This is the fixed sun gear of the hub's first planetary train. It also works the sliding clutch. Zero is the axle's shoulder, right is positive, and angles run anticlockwise seen from the right.

- Planets: three, 14 teeth, module 0.7, 25 degrees, at 21 mm from the axis, from -0.2 to 6.8 mm. Each pushes with 913 N, 44 N m in all.
- Axle: seat 13.96 mm across, 6.8 mm long, with keyways 2 mm wide at 240, 280 and 320 degrees, cut down to 5.9 mm radius.
- A control strip, 7.3 to 8.3 mm in radius, passes through the gear and sweeps from 33 to 223 degrees.
- Clutch lifter: two opposite noses at 13 to 15 mm radius, sprung against the gear's right face. Their 45 degree leading edges stand at 0 and 180 degrees in gear 11, and move 14 degrees clockwise for each lower gear, up to 1 degree late. They must be 2 mm further right in gears 6 to 1 than in 11 to 7.

It runs in oil. Yearly need: 60,000.

A centre distance of 21 mm at module 0.7 means 60 teeth together, so the sun has 46. The teeth are 6.8 mm long, as long as the seat.

The strip needs the bore open to 8.4 mm radius from 31 to 225 degrees. That leaves the other side for three keys, made in one piece with the gear. Each carries 44 / (3 x 0.0065) = 2.3 kN on about 6.5 mm2, some 350 MPa, which hardened steel takes.

Two cams, 2 mm high, stand on the right face. Their 45 degree ramps are centred at -62 degrees and opposite, half way between gears 7 and 6 with the lifter's lag allowed for. The flats run on to -147 degrees, past gear 1.

The cams end at 15 mm radius and the teeth's roots lie at 15.2 mm, so a hob passes over the cams and cuts the teeth from end to end. The piece is 16MnCr5: turned, milled for the cams, broached for the bore with its keys, hobbed and case-hardened.

CAD program (CadQuery, mm):

```python
"""Sun 1."""

import math
import cadquery as cq

FLOAT = 0.2  # end float between pieces that turn against each other
MODULE, PRESSURE_ANGLE, BACKLASH = 0.7, 25, 0.1
SUN_TEETH = {1: 46, 2: 38, 3: 43, 4: 37}
SMALL_W = 7
GEARS, FIRST_DIRECT, STEP = 11, 7, 14  # STEP: degrees from gear to gear; the control strip and the lifter turn clockwise, from 11 to 1
TRAVEL = (GEARS - 1) * STEP
SPINE, TUNNEL_R = (173, 223), 8.4  # SPINE: the control strip, in degrees, in gear 11; TUNNEL_R: the room that it turns in
SUN1_L = SMALL_W - FLOAT
SUN1_BORE, KEY_W, KEY_ANGLES = 14, 2, (240, 280, 320)
STROKE, CAM_R, RAMP, KEY_LAG = 2, (13, 15), 45, 1  # KEY_LAG: degrees that the lifter may come late
SHANK_D = 11.8


def polar(r, angle):
    return r * math.cos(math.radians(angle)), r * math.sin(math.radians(angle))


def sector(inner, outer, start, end, height):
    middle = (start + end) / 2
    return (
        cq.Workplane("XY")
        .moveTo(*polar(inner, start))
        .lineTo(*polar(outer, start))
        .threePointArc(polar(outer, middle), polar(outer, end))
        .lineTo(*polar(inner, end))
        .threePointArc(polar(inner, middle), polar(inner, start))
        .close()
        .extrude(height)
    )


def gear(teeth, width):
    """Involute gear with round roots and a tooth on +x."""
    pitch, slope = MODULE * teeth / 2, math.radians(PRESSURE_ANGLE)
    inner, outer, root = max(pitch - MODULE, pitch * math.cos(slope)), pitch + MODULE, pitch - 1.25 * MODULE
    half = (MODULE * math.pi - BACKLASH) / (4 * pitch) + math.tan(slope) - slope

    def flank(r, side, turn):
        roll = math.acos(min(1, pitch * math.cos(slope) / r))
        return polar(r, turn + side * math.degrees(half - math.tan(roll) + roll))

    outline = cq.Workplane("XY").moveTo(*flank(inner, -1, 0))
    for k in range(teeth):
        turn, following = k * 360 / teeth, (k + 1) % teeth * 360 / teeth
        outline = (
            outline
            .threePointArc(flank(pitch, -1, turn), flank(outer, -1, turn))
            .threePointArc(polar(outer, turn), flank(outer, 1, turn))
            .threePointArc(flank(pitch, 1, turn), flank(inner, 1, turn))
            .threePointArc(polar(min(inner, root), turn + 180 / teeth), flank(inner, -1, following))
        )
    return outline.close().extrude(width)


def sun_gear(number, width):
    """Turned so that it meshes with a planet on +x."""
    teeth = SUN_TEETH[number]
    return gear(teeth, width).rotate((0, 0, 0), (0, 0, 1), 0 if teeth % 2 else 180 / teeth)


RAMP_ANGLE, RAMP_L = KEY_LAG - (GEARS - FIRST_DIRECT + 0.5) * STEP, STROKE / math.tan(math.radians(RAMP))  # half way from gear 7 to gear 6
CAM_END = -TRAVEL - STEP / 2


def sun_1_bore():
    """Open where the control strip turns, with three keys on the other side."""
    bore = (
        sector(SHANK_D / 2, TUNNEL_R, SPINE[0] - TRAVEL - 2, SPINE[1] + 2, SUN1_L)
        .edges("|Z")
        .filter(lambda e: math.hypot(e.Center().x, e.Center().y) > SUN1_BORE / 2)
        .fillet(0.4)
        .union(cq.Workplane("XY").circle(SUN1_BORE / 2).extrude(SUN1_L))
    )
    key = (
        cq.Workplane("XY")
        .box(KEY_W, KEY_W - 0.05, SUN1_L, centered=(False, True, False))
        .translate((SHANK_D / 2 + 0.05, 0, 0))
    )
    for angle in KEY_ANGLES:
        bore = bore.cut(key.rotate((0, 0, 0), (0, 0, 1), angle))
    return bore


# two cams that draw the clutch out in gears 1 to 6
ramp = (
    cq.Workplane("YZ")
    .polyline([(RAMP_L / 2, SUN1_L), (8, SUN1_L), (8, SUN1_L + STROKE), (-RAMP_L / 2, SUN1_L + STROKE)])
    .close()
    .extrude(20)
    .rotate((0, 0, 0), (0, 0, 1), RAMP_ANGLE)
)
cam = sector(*CAM_R, CAM_END, RAMP_ANGLE + STEP, STROKE).translate((0, 0, SUN1_L)).cut(ramp)

result = (
    sun_gear(1, SUN1_L)
    .union(cam)
    .union(cam.rotate((0, 0, 0), (0, 0, 1), 180))
    .cut(sun_1_bore())
)
```
